Needed: 400,000 a year, one for each handle of a sandwich maker. The cover closes the hollow handle and guides the thumb slider that frees the cooking plate.

Datum: plate centre, on the plane where the halves meet; y to the hinge, mm.

- Shell: seat z −5, rim top z −2.5, dropping to z −11 behind y −66. Rim's inner faces: front R113.5 about (0, −30), running at each side into R97.5 about (±12.7, −39.8); hand opening R96.5 about (0, −35.5) and R162.5 about (0, 70.5), with ends R15.5 about (±47.6, −101).
- Screws: ST2.9 countersunk at (±83.5, −72.5), (−26.5, −72.5), (±30, −134).
- Plate: front edge y −65.2; its lug is 13 wide, to y −68.5.
- Slider: half disc R14.5 about (0, −68.8), underside z −5, neck 7 diameter at y −75; travels 4 forward.
- Slider's steel tongue: top z −10, wings to x ±11, rear edges y −72.2. Behind the wings it is 13 wide and cranked up at y −70.4 to a nose, top z −5.3, end y −66.3.
- Return spring: 6 diameter, y −88.5 to −78.5, axis z −10.5, 3 to 6 N. A rib in the shell lies under its front end, top z −14, back to y −85.
- Latch cheeks: x ±16.5, from the front rim to the hand opening.
- Latch pins: 3 diameter, ends x ±19 at y −137, z −10.5; must not back out.
- Hot, greasy hands.

The visible face should match the shell and stand the same heat, so the cover is phenolic. Its many small ribs and pockets suit transfer moulding.

The face is 2.5 mm thick and ends flush with the shell's rim, with 0.35 mm of gap around it. A recess takes the slider, and its front end stops the slider after 4 mm. Under the recess a 2 mm floor has a slot for the neck.

Below the floor, two runners guide the tongue with 0.2 mm of play. Two deeper blocks stop its wings at the locked end, so the spring always returns the slider to the same place. A pocket with a closed front end seats the spring; it is open below, where the shell's rib keeps the spring in.

A notch at the rear lets the plate's lug in and gives the tongue's nose room to draw back. A skirt beside it closes the handle down to z −11, but for 4 mm at each end. Two fingers reach down 0.4 mm outside the latch pins, so screwing on the cover also secures the pins.

CAD program (FreeCAD, mm):

```python
"""Handle cover."""

import math

import FreeCAD as App
import Part
from FreeCAD import Vector

PLAY = 0.25
WALL = 2.5
HALF_W, WIDEST_Y, SIDE_R = 116.5, 4, 350
FRONT_Y, FRONT_R = -146, 116
HANDLE_Z, RIM_Z, STEP_Y = -2.5, -11, -66
GRIP_FRONT, GRIP_FRONT_R, GRIP_REAR, GRIP_REAR_R = -129.5, 94, -94.5, 165
GRIP_END_R = 13
NOTCH_X = 14
SCREW_HOLE = 3.2
LUG_W = 13
COVER_Z = HANDLE_Z - WALL
COVER_SCREWS = [(-83.5, -72.5), (83.5, -72.5), (-26.5, -72.5), (-30, -134), (30, -134)]
SLIDER_R = 14.5
SLIDER_Y = -68.8
TRAVEL = 4
NECK_W = 7
NECK_Y = -75
TONGUE_T, TONGUE_Z, CRANK_Y, WING_X, WING_Y = 1, -10, -70.4, 11, -72.2
CATCH_SPRING_D = 6
CATCH_SPRING_L = 10
SHOULDER_Y = NECK_Y - NECK_W / 2
SEAT_Y, CATCH_Z = SHOULDER_Y - CATCH_SPRING_L, TONGUE_Z - TONGUE_T / 2
LATCH_Y = -137
LATCH_Z = -10.5
PIN_L = 10
PIN_X = 9


def drafted(x0, x1, y0, y1, z0, z1, r=0, draft=1):
    """The rectangle at z0, narrowing toward z1."""
    a, b, h = abs(x1 - x0) / 2, abs(y1 - y0) / 2, abs(z1 - z0)
    t = h * math.tan(math.radians(draft))
    # Built along +Y, then turned upright
    if r:
        solid = Part.makeWedge(-a, 0, r - b, r - b, t - a, a, h, b - r, b - r, a - t)
        parts = [Part.makeWedge(r - a, 0, -b, t - b, r - a, a - r, h, b, b - t, a - r)]
        for x in (r - a, a - r):
            for z in (r - b, b - r):
                parts.append(Part.makeCone(r, r - t, h, Vector(x, 0, z), Vector(0, 1, 0)))
        solid = solid.multiFuse(parts).removeSplitter()
    else:
        solid = Part.makeWedge(-a, 0, -b, t - b, t - a, a, h, b, b - t, a - t)
    solid.rotate(Vector(0, 0, 0), Vector(1, 0, 0), 90 if z1 > z0 else -90)
    solid.translate(Vector((x0 + x1) / 2, (y0 + y1) / 2, z0))
    return solid


def arc(*points):
    """An arc through three points at the cover's underside."""
    return Part.Arc(*[Vector(x, y, COVER_Z) for x, y in points]).toShape()


def shell_plan(inset=0):
    """The shell's outline in front of the step."""
    centre, front_r, blend_r = FRONT_Y + FRONT_R, FRONT_R - inset, 100 - inset
    # Centre of the arc that blends the bowed side into the round front
    dx, dy = SIDE_R - HALF_W + inset, centre - WIDEST_Y
    gap, near, far = math.hypot(dx, dy), front_r - blend_r, SIDE_R - blend_r
    corner = math.acos((near**2 + gap**2 - far**2) / (2 * near * gap))
    low = math.atan2(dy, dx) + corner - math.pi
    bx, by = near * math.cos(low), centre + near * math.sin(low)
    high = math.asin((STEP_Y - by) / blend_r)
    (x0, y0), (x1, y1), (x2, y2) = [
        (bx + blend_r * math.cos(a), by + blend_r * math.sin(a)) for a in (high, (high + low) / 2, low)
    ]
    return Part.Face(Part.Wire([
        arc((x0, y0), (x1, y1), (x2, y2)),
        arc((x2, y2), (0, FRONT_Y + inset), (-x2, y2)),
        arc((-x2, y2), (-x1, y1), (-x0, y0)),
        Part.LineSegment(Vector(-x0, y0, COVER_Z), Vector(x0, y0, COVER_Z)).toShape(),
    ]))


def grip_plan(grow=0):
    """The hand opening."""
    front_y, rear_y = GRIP_FRONT + GRIP_FRONT_R, GRIP_REAR + GRIP_REAR_R
    end_r = GRIP_END_R + grow
    # Centre of the rounded end
    near, far = GRIP_FRONT_R - GRIP_END_R, GRIP_REAR_R + GRIP_END_R
    ey = (front_y + rear_y) / 2 - (far**2 - near**2) / (2 * (rear_y - front_y))
    ex = math.sqrt(near**2 - (ey - front_y) ** 2)
    k_front, k_rear = (GRIP_FRONT_R + grow) / near, (GRIP_REAR_R - grow) / far
    fx, fy = ex * k_front, front_y + (ey - front_y) * k_front
    rx, ry = ex * k_rear, rear_y + (ey - rear_y) * k_rear
    return Part.Face(Part.Wire([
        arc((rx, ry), (ex + end_r, ey), (fx, fy)),
        arc((fx, fy), (0, GRIP_FRONT - grow), (-fx, fy)),
        arc((-fx, fy), (-ex - end_r, ey), (-rx, ry)),
        arc((-rx, ry), (0, GRIP_REAR + grow), (rx, ry)),
    ]))


def slot(width, travel, y, z, height):
    """A round-ended slot along Y, centred on y, rising from z."""
    r, y0, y1 = width / 2, y - travel / 2, y + travel / 2
    wire = Part.Wire([
        Part.Arc(Vector(r, y1, z), Vector(0, y1 + r, z), Vector(-r, y1, z)).toShape(),
        Part.LineSegment(Vector(-r, y1, z), Vector(-r, y0, z)).toShape(),
        Part.Arc(Vector(-r, y0, z), Vector(0, y0 - r, z), Vector(r, y0, z)).toShape(),
        Part.LineSegment(Vector(r, y0, z), Vector(r, y1, z)).toShape(),
    ])
    return Part.Face(wire).extrude(Vector(0, 0, height))


runner_z, pocket_z, half = TONGUE_Z + 0.2, CATCH_Z - CATCH_SPRING_D / 2, CATCH_SPRING_D / 2 + PLAY

notch_y0, notch_y1 = FRONT_Y, GRIP_FRONT + 10
notch_w = 2 * (NOTCH_X + WALL + PLAY)
notch = Part.makeBox(notch_w, notch_y1 - notch_y0, WALL, Vector(-notch_w / 2, notch_y0, COVER_Z))
up = Vector(0, 0, WALL)
cover = shell_plan(WALL + PLAY + 0.1).extrude(up)
cover = cover.cut(grip_plan(WALL + PLAY + 0.1).extrude(up)).cut(notch)
corners = [
    e
    for e in cover.Edges
    if e.BoundBox.ZLength > WALL / 2
    and (abs(e.CenterOfMass.x) < 20 or e.CenterOfMass.y > STEP_Y - 0.1)
]
cover = cover.makeFillet(1.2, corners)
top = max(cover.Faces, key=lambda f: f.CenterOfMass.z)
cover = cover.makeFillet(0.7, top.Edges)

# Skirt, recess floor, runners, stops and spring pocket
cover = cover.fuse(drafted(-102, 102, STEP_Y - 2.2, STEP_Y, COVER_Z, RIM_Z))
cover = cover.fuse(
    drafted(-SLIDER_R - 3, SLIDER_R + 3, SEAT_Y - 1, STEP_Y - 0.5, COVER_Z, COVER_Z - 2, r=1)
)
for s in (-1, 1):
    cover = cover.fuse(
        drafted(s * (WING_X - 3), s * WING_X, SHOULDER_Y - TRAVEL - 1, STEP_Y - 1, COVER_Z, runner_z)
    )
    cover = cover.fuse(
        drafted(s * (WING_X - 5), s * (WING_X + 1), WING_Y - 0.1, STEP_Y - 1, COVER_Z, RIM_Z - 1)
    )
cover = cover.fuse(drafted(-half - 2.2, half + 2.2, SEAT_Y - 2.2, SEAT_Y + 3, COVER_Z, pocket_z))
cover = cover.removeSplitter()
cover = cover.cut(drafted(-half - 0.1, half + 0.1, SEAT_Y - 0.1, SEAT_Y + 5, pocket_z, COVER_Z - 2))

# The slider's recess, the notch for the plate's lug, and the slot for the slider's neck
recess_w = 2 * (SLIDER_R + PLAY)
cover = cover.cut(slot(recess_w, 10, SLIDER_Y - TRAVEL + PLAY + 5, COVER_Z, WALL))
cover = cover.cut(
    drafted(-LUG_W / 2 - 0.7, LUG_W / 2 + 0.7, CRANK_Y - TRAVEL - 0.5, STEP_Y + 2, pocket_z, HANDLE_Z)
)
neck_slot_w = NECK_W + 2 * PLAY
cover = cover.cut(slot(neck_slot_w, 2 * TRAVEL, NECK_Y, COVER_Z - 2, 2))

end = PIN_X + PIN_L + 0.3
for s in (-1, 1):  # fingers that keep the latch pins from backing out
    cover = cover.fuse(
        drafted(s * end, s * (end + 5), LATCH_Y - 1.45, LATCH_Y + 1.45, COVER_Z, LATCH_Z - 1)
    )

# ISO 7050 ST2.9 heads
for x, y in COVER_SCREWS:
    cover = cover.cut(Part.makeCylinder(SCREW_HOLE / 2, WALL + 0.1, Vector(x, y, COVER_Z - 0.1)))
    cover = cover.cut(Part.makeCone(0, 3.1, 3.1, Vector(x, y, HANDLE_Z - 3.1)))

result = cover.removeSplitter()
Part.show(result)
```
